A hollow steel column needs a top that also passes on the lifting load. The column's outline is 344 x 480 mm with outside corner radii of 18 mm. Walls 15 mm thick stand flush under the two 480 mm edges.

Two threaded bosses for lifting eyes hang below the lid. They sit on the centreline of the 480 mm depth, 110 mm to each side of the middle of the 344 mm width. Each has a neck of 40 mm that comes up through the lid and a shoulder of 50 mm that bears against its underside. The whole machine weighs 900 kg and hangs on four such eyes; assume that only two carry, so 4.4 kN each. Water and dust must not collect inside. Quantity: 80 a year.

The lid repeats the column's outline, 344 x 480 mm with 18 mm corners, so it closes the top flush and can be welded all round. It is cut by laser from 12 mm S235.

The bosses pull from below, so their shoulders press on the plate and the welds don't carry the lift alone. Each hole is 40.6 mm, 0.3 mm clear of the neck all round. The ring under the shoulder then has 670 mm², and 4.4 kN press on it with 6.6 MPa.

Thickness follows from bending. An eye's centre lies 47 mm from the wall's inner face. Counted as a 100 mm wide strip held at that wall alone, the plate bends with 4,400 x 47 = 207 N m, which is 86 MPa at 12 mm, against a yield point of 235 MPa. There are no other openings. The upper edges are broken before painting, since hands and slings touch them.

The part in OpenSCAD (millimetres):

```openscad
// Column lid.

$fn = 96;

COLUMN_W = 344;
LID_T = 12;
EYE_X = 110;
EYE_NECK = 40;
COLUMN_D = 480;
SIDE_T = 8;
SIDE_R = 10;
EYES = [[-EYE_X, 0], [EYE_X, 0]];
eps = 0.01;

module oblong(w, h, radius) {
    offset(r = radius)
        square([w - 2 * radius, h - 2 * radius], center = true);
}

module bore(d, start, end, spots) {
    for (s = spots)
        translate([s[0], s[1], start - eps])
            cylinder(d = d, h = end - start + 2 * eps);
}

module column_lid() {
    difference() {
        linear_extrude(height = LID_T)
            oblong(COLUMN_W, COLUMN_D, SIDE_R + SIDE_T);
        bore(EYE_NECK + 0.6, 0, LID_T, EYES);
    }
}

column_lid();
```
